Over the rear of a rolling ice bin goes a fixed cover, which also houses the sliding lid when it is open. Take heights from the ground, lengths from the bin's front and widths from its centreline.

The cover stands on a ledge at height 598, round a raised rim whose sides are 270 mm out at height 618 and lean in 1.5° going up. Handle posts begin at 889 mm. M6 threads in the rim sit at 495 and 782 mm, height 618; the thumbscrews have 22 mm collars, and their studs reach 27 mm and need 8 mm of thread. The lid is 532 mm wide and 430 mm long, and its top runs 40 mm above a line that starts at height 613 and rises 2.7° rearward. Shut, it ends at 430 mm; it must travel 355 mm and stop there. The rim ends at 844 mm; its top follows the same sloping line and carries rails 14 mm high as far back as 830 mm. Cleaners remove the cover daily. The top must stay below 800 mm. Make 3,000 a year.

The cover has to bridge the lid, stop it and insulate, so I make it a hollow HDPE rotomoulding with a 3 mm skin, filled with foam. It runs from 364 to 866 mm, clear of the handle posts, and its top is at 717 mm.

A tunnel underneath leaves 3 mm above the lid, and its rear face ends the stroke. The lid's path climbs to the rear while the roof stays level, so the foam under the shallow top tray thins from about 28 mm to 11 mm. I accept that to keep the cover low.

The skirts are 18 mm thick at the thumbscrews, which leaves 9 mm of each stud for the thread. There the two skins join round a 10 mm hole, so the clamping force does not rest on foam alone, and the M6 stud has 2 mm of play all round. Pockets 23 mm deep shelter most of each knob. The tray drains through a 68 mm gap at the rear.

The model, in FreeCAD:

```python
"""Cover."""

import FreeCAD as App
import Part
from FreeCAD import Vector
from math import radians, sin, tan

SKIN = 3
EDGE, COVE = 5, 2  # radii of outside edges and of the tightest inside corners
DRAFT = 1.5
RIM_Z, RIM_SLOPE = 613, 2.7  # the rim rises to the rear, so the lid closes downhill
RAIL_H = 14
LEDGE_Z = 598
RISER_X = 844
RISER_Y = 270
LID_L = 430
LID_Z = (8, 40)
GROOVE_PLAY = 2
LID_STROKE = 355
LID_PLAY = 3
COVER_X, COVER_Y, SHOULDER_Z, SHOULDER = (364, 866), 311, 667, 6.5
ROOF_X, ROOF_Y, ROOF_Z, CREASE_Y, EAVE_Z = (385, 845), 300, 717, 228, 711
BEAM_X, CHIN = (392, 410), 42
TRAY_X, TRAY_Y, TRAY_DEPTH, SPOUT_Y = (432, 817), 200, 7, 34
KNOB_X, KNOB_Z = (495, 782), 618
BAY_W, BAY_Y, BAY_TOP, BAY_RIB = 80, 288, 647, 24
STUD_HOLE = 10
PLUG_D = 16
ORIGIN, X, Y, Z = Vector(0, 0, 0), Vector(1, 0, 0), Vector(0, 1, 0), Vector(0, 0, 1)
RIM = App.Placement(Vector(0, 0, RIM_Z), App.Rotation(Y, -RIM_SLOPE))
COVER_FILL = App.Placement(Vector(COVER_X[1], 0, SHOULDER_Z - EDGE), App.Rotation(Y, 91)).multiply(
    App.Placement(Vector(30, 0, 0), App.Rotation())
)  # behind the middle post


def slope(angle):
    return tan(radians(angle))


def on_rim(x, h):
    """x and z of the place that lies x along the rim and h above it."""
    p = RIM.multVec(Vector(x, 0, h))
    return p.x, p.z


def polygon(points):
    """A flat face with straight sides."""
    points = [Vector(*p) for p in points]
    return Part.Face(Part.makePolygon(points + points[:1]))


def prism(outline, a, b, plane="XZ", radius=COVE + 1):
    """An outline of (u, v) or (u, v, corner radius), drawn from a to b off the plane, and grown all round by EDGE."""
    if plane == "XZ":
        points = [Vector(p[0], EDGE - a, p[1]) for p in outline]
        normal = Vector(0, -1, 0)
    else:
        points = [Vector(p[0], p[1], a - EDGE) for p in outline]
        normal = Vector(0, 0, 1)
    corners = []
    for i, p in enumerate(points):
        r = (*outline[i], radius)[2]
        back = (points[i - 1] - p).normalize()
        ahead = (points[(i + 1) % len(points)] - p).normalize()
        half = back.getAngle(ahead) / 2
        start = p + back * (r / tan(half))
        end = p + ahead * (r / tan(half))
        middle = p + (back + ahead).normalize() * (r / sin(half) - r)
        corners.append((start, middle, end))
    edges = []
    for i, (start, middle, end) in enumerate(corners):
        edges.append(Part.Arc(start, middle, end).toShape())
        edges.append(Part.LineSegment(end, corners[(i + 1) % len(corners)][0]).toShape())
    face = Part.Face(Part.Wire(edges)).makeOffset2D(EDGE, 2)
    return face.extrude(normal * (b - a + 2 * EDGE))


def round_ends(block, axis, radius):
    """Fillet all edges of the two faces that lie furthest apart along the axis."""
    faces = sorted(block.Faces, key=lambda f: f.CenterOfMass.dot(axis))
    return block.makeFillet(radius, faces[0].Edges + faces[-1].Edges)


def up_to(y):
    """The space on the -y side of y."""
    return Part.makeBox(600, 400 + y, 300, Vector(300, -400, 500))


def grown(core, by):
    half = core.common(up_to(10)).Solids[0]
    outside = max(half.makeOffsetShape(by, 0.0001, True).Shells, key=lambda s: s.BoundBox.DiagonalLength)
    half = Part.Solid(outside).common(up_to(0))
    return half.fuse(half.mirror(ORIGIN, Y)).removeSplitter()


def skirt_block():
    """The lower part of the core, with rounded corners; it narrows going down."""
    x0, x1, y1 = COVER_X[0] + EDGE, COVER_X[1] - EDGE, COVER_Y - EDGE
    z0, z1 = LEDGE_Z + EDGE, SHOULDER_Z - EDGE
    lean = (z1 - z0) * slope(1)
    r = 9
    along = polygon([
        (x0 + lean, r - y1, z0),
        (x1 - lean, r - y1, z0),
        (x1, r - y1, z1),
        (x0, r - y1, z1),
    ]).extrude(Vector(0, 2 * (y1 - r), 0))
    across = polygon([
        (x0 + r, lean - y1, z0),
        (x0 + r, y1 - lean, z0),
        (x0 + r, y1, z1),
        (x0 + r, -y1, z1),
    ]).extrude(Vector(x1 - x0 - 2 * r, 0, 0))
    corners = []
    for x, y, turn in [
        (x1 - r, y1 - r, 0),
        (x0 + r, y1 - r, 90),
        (x0 + r, r - y1, 180),
        (x1 - r, r - y1, 270),
    ]:
        centre = Vector(x, y, z0)
        cone = Part.makeCone(r - lean, r, z1 - z0, centre, Z, 90)
        corners.append(cone.rotated(centre, Z, turn))
    return along.multiFuse([across] + corners).removeSplitter()


def cover_core():
    x0, x1 = COVER_X
    cover = skirt_block()

    foot_z = SHOULDER_Z - EDGE - 1
    foot_y, head_y = COVER_Y - SHOULDER - EDGE, ROOF_Y - EDGE
    hood = polygon([
        (x0 + SHOULDER + EDGE, -400, foot_z),
        (x1 - SHOULDER - EDGE, -400, foot_z),
        (ROOF_X[1] - EDGE - 3, -400, ROOF_Z),
        (ROOF_X[0] + EDGE + 3, -400, ROOF_Z),
    ]).extrude(Vector(0, 800, 0))
    hood = hood.common(
        polygon([
            (300, -foot_y, foot_z),
            (300, foot_y, foot_z),
            (300, head_y, ROOF_Z),
            (300, -head_y, ROOF_Z),
        ]).extrude(Vector(600, 0, 0))
    )
    hood = hood.makeFillet(6, [e for e in hood.Edges if e.BoundBox.ZLength > 1])
    # the inside corner between the shoulder and the hood
    corner = App.BoundBox(
        x0 + EDGE + 1, -COVER_Y + EDGE + 1, SHOULDER_Z - EDGE - 0.5,
        x1 - EDGE - 1, COVER_Y - EDGE - 1, SHOULDER_Z - EDGE + 0.5,
    )
    cover = cover.fuse(hood)
    cover = cover.makeFillet(EDGE + 1, [e for e in cover.Edges if corner.isInside(e.BoundBox)])

    fall = (ROOF_Z - EAVE_Z) / (ROOF_Y - CREASE_Y)
    roof = [(300, 330, 500), (300, 330, ROOF_Z - (330 - CREASE_Y) * fall), (300, CREASE_Y, ROOF_Z)]
    roof += [(x, -y, z) for x, y, z in reversed(roof)]
    cover = cover.common(polygon(roof).makeOffset2D(-EDGE, 2).extrude(Vector(600, 0, 0)))
    chin = [
        (x0 - 20, -330, LEDGE_Z + CHIN + 20),
        (x0 + CHIN + 20, -330, LEDGE_Z - 20),
        (x0 - 20, -330, LEDGE_Z - 20),
    ]
    cover = cover.cut(polygon(chin).makeOffset2D(EDGE, 2).extrude(Vector(0, 660, 0)))

    # the skirts seat on the raised rim's drafted sides, and spring to take up the scatter of both mouldings
    # the tunnel's rear face stops the open lid
    roomy, low, end = LID_Z[1] + LID_PLAY, RAIL_H + GROOVE_PLAY, LID_STROKE + LID_L
    stop = lambda h: on_rim(end + (LID_Z[1] - EDGE - h) * slope(1), h)
    tunnel = [
        (340, 570),
        (340, 730),
        (BEAM_X[1] + 4, 730),
        (*on_rim(BEAM_X[0], roomy), 10),
        (*stop(roomy), 6),
        (*stop(low), 10),
        (*on_rim(RISER_X + 3, low), 6),
        (RISER_X + 4, 570),
    ]
    # its ends lean in going up
    side = lambda z: RISER_Y + EDGE - (z - KNOB_Z) * slope(DRAFT)
    ends = polygon([
        (300, -side(500), 500),
        (300, side(500), 500),
        (300, side(800), 800),
        (300, -side(800), 800),
    ]).extrude(Vector(600, 0, 0))
    tunnel = prism(tunnel, -RISER_Y - EDGE, RISER_Y + EDGE).common(ends)
    cover = cover.cut(round_ends(tunnel, Y, COVE + EDGE))

    tray = [(TRAY_X[0], TRAY_Y, 10), (TRAY_X[1], TRAY_Y, 10), (TRAY_X[1], SPOUT_Y, 8), (880, SPOUT_Y)]
    tray += [(x, -y, *r) for x, y, *r in reversed(tray)]
    cover = cover.cut(round_ends(prism(tray, ROOF_Z - TRAY_DEPTH, 750, "XY", radius=4), Z, 3 + EDGE))

    front, rear = KNOB_X
    bays = [
        (x0 - 30, front - BAY_W / 2 - BAY_RIB),
        (front + BAY_W / 2 + BAY_RIB, rear - BAY_W / 2 - BAY_RIB),
        *[(x - BAY_W / 2, x + BAY_W / 2) for x in KNOB_X],
    ]
    for a, b in bays:
        outline = [(a - 2, 570), (a, BAY_TOP, 6), (b, BAY_TOP, 6), (b + 2, 570)]
        bay = round_ends(prism(outline, BAY_Y, 340, radius=4), Y, 3 + EDGE)
        cover = cover.cut(bay).cut(bay.mirror(ORIGIN, Y))
    return cover


def socket(d, depth, inset):
    """Half section of what a mould pin takes from a shell; the skin wraps round it."""
    r = d / 2 + inset
    flare = inset + r / 8 if inset else 0
    mouth = [(0, 1), (r + flare, 1), *([(r + flare, 0), (r, -flare)] if inset else [])]
    return mouth + [(u, -depth - v) for u, v in reversed(mouth)]


def cover_form(core, inset):
    cover = grown(core, EDGE - inset)
    for x in KNOB_X:
        section = polygon([(x + u, BAY_Y + v, KNOB_Z) for u, v in socket(STUD_HOLE, BAY_Y - RISER_Y, inset)])
        stud = section.revolve(Vector(x, BAY_Y, KNOB_Z), Y, 360)
        cover = cover.cut(stud).cut(stud.mirror(ORIGIN, Y))
    return cover


core = cover_core()
plug = Part.makeCylinder(
    PLUG_D / 2,
    SKIN + 2,
    COVER_FILL.multVec(Vector(0, 0, 1)),
    COVER_FILL.Rotation.multVec(Vector(0, 0, -1)),
)

result = cover_form(core, 0).cut(cover_form(core, SKIN)).cut(plug)
Part.show(result)
```
